This plate closes the top of a gripper's barrel and carries the screw that limits how far the jaws open. Datum: its underside, on the barrel's axis.
- Barrel: 61.91 mm across. Three M5 screws with heads 8.5 × 3.5 mm at -30°, 90° and 210°, and two 3 mm dowels standing 3 mm proud at -12° and 192°, all on a 50.8 mm circle.
- Three jaws, 20.72 mm wide, pass through at -90°, 30° and 150°. Their inner faces come to 14.5 mm from the axis, and they swing outward.
- Adjusting screw: 10-32 UNF on the axis, with a lock nut on top. It takes 513 N upward at each opening.
- A moving yoke comes within 0.17 mm of the underside.
- Dry hall, -20 to 60 °C. 300 a year.

The stop load of 513 N is shared by three screws, 171 N each, so the thickness is set by the threads and the screw heads. At 8.2 mm the 10-32 thread has about ten turns. A 4.2 mm counterbore sinks the heads 0.7 mm and leaves 4 mm of plate under them.

It is a turned disc of 7075-T6, flush with the barrel, drilled from both faces and hard anodised. The notches are milled from the edge, which gives them square inner corners. They are milled 21.2 mm wide and, once coated, are about 0.22 mm clear of each jaw's side, so the plate never guides a jaw. They start 11 mm from the axis, 3.5 mm clear of the jaws.

The dowel holes are a 3.03 mm slip fit, so the plate lifts off by hand. They and the 10-32 thread are plugged during anodising: the coat adds 0.02 mm to a face and would close the holes to 2.99 mm, too tight for the dowels. The underside is flat, because the yoke comes so close.

The part in CadQuery (millimetres):

```python
"""Top plate."""

from math import cos, radians, sin
import cadquery as cq

BODY_D = 61.91
EDGE = 0.3
BODY_R = BODY_D / 2
JAW_ANGLES = (-90, 30, 150)
POST_ANGLES = tuple(a + 60 for a in JAW_ANGLES)
WINDOW_W = 20.8
BOLT_R = 25.4
DRILL_POINT = 0.182  # height of a 140 degree point, in diameters
PLATE_T, NOTCH_R, NOTCH_W, SEAM = 8.2, 11, WINDOW_W + 0.4, 0.2  # the barrel's windows, WINDOW_W wide, guide the jaws; the plate's notches stay clear
CBORE_D, CBORE_L, CLEARANCE_D = 9, 4.2, 5.5
DOWEL_ANGLES = (POST_ANGLES[0] + 18, POST_ANGLES[2] - 18)  # two dowels locate the plate
DOWEL_D = 3
DOWEL_SLIP_D = 3.03
DOWEL_IN_PLATE = 4
STOP_THREAD = 4.826


def polar(angle, r, z=0):
    a = radians(angle)
    return (r * cos(a), r * sin(a), z)


def blind_hole(d, depth, drill_d, drill_depth, edge=EDGE):
    """A tapped or reamed hole down from the origin, with its pilot and the drill's point."""
    mouth = [(d / 2 + edge, 0), (d / 2, -edge)]
    step = [(d / 2, -depth), (drill_d / 2, -depth)] if d > drill_d else []
    return (
        cq.Workplane("XZ")
        .polyline([(0, 0), *mouth, *step, (drill_d / 2, -drill_depth), (0, -drill_depth - DRILL_POINT * drill_d)])
        .close()
        .revolve(360, (0, 0), (0, 1))
    )


dowel_hole = blind_hole(DOWEL_SLIP_D, DOWEL_IN_PLATE, DOWEL_D - 0.2, DOWEL_IN_PLATE + 1)
notches = (
    cq.Workplane("XY")
    .polarArray(NOTCH_R, JAW_ANGLES[0], 360, 3)
    .rect(BODY_R, NOTCH_W, centered=(False, True))
    .extrude(PLATE_T)
)
plate = (
    cq.Workplane("XY")
    .circle(BODY_R)
    .extrude(PLATE_T)
    .edges("%CIRCLE")
    .chamfer(SEAM)
    .cut(notches)
    .faces(">Z")
    .workplane(origin=(0, 0, PLATE_T))
    .hole(STOP_THREAD)
    .polarArray(BOLT_R, POST_ANGLES[0], 360, 3)
    .cboreHole(CLEARANCE_D, CBORE_D, CBORE_L)
)
for a in DOWEL_ANGLES:
    plate = plate.cut(dowel_hole.rotate((0, 0, 0), (1, 0, 0), 180).translate(polar(a, BOLT_R)))

result = plate
```
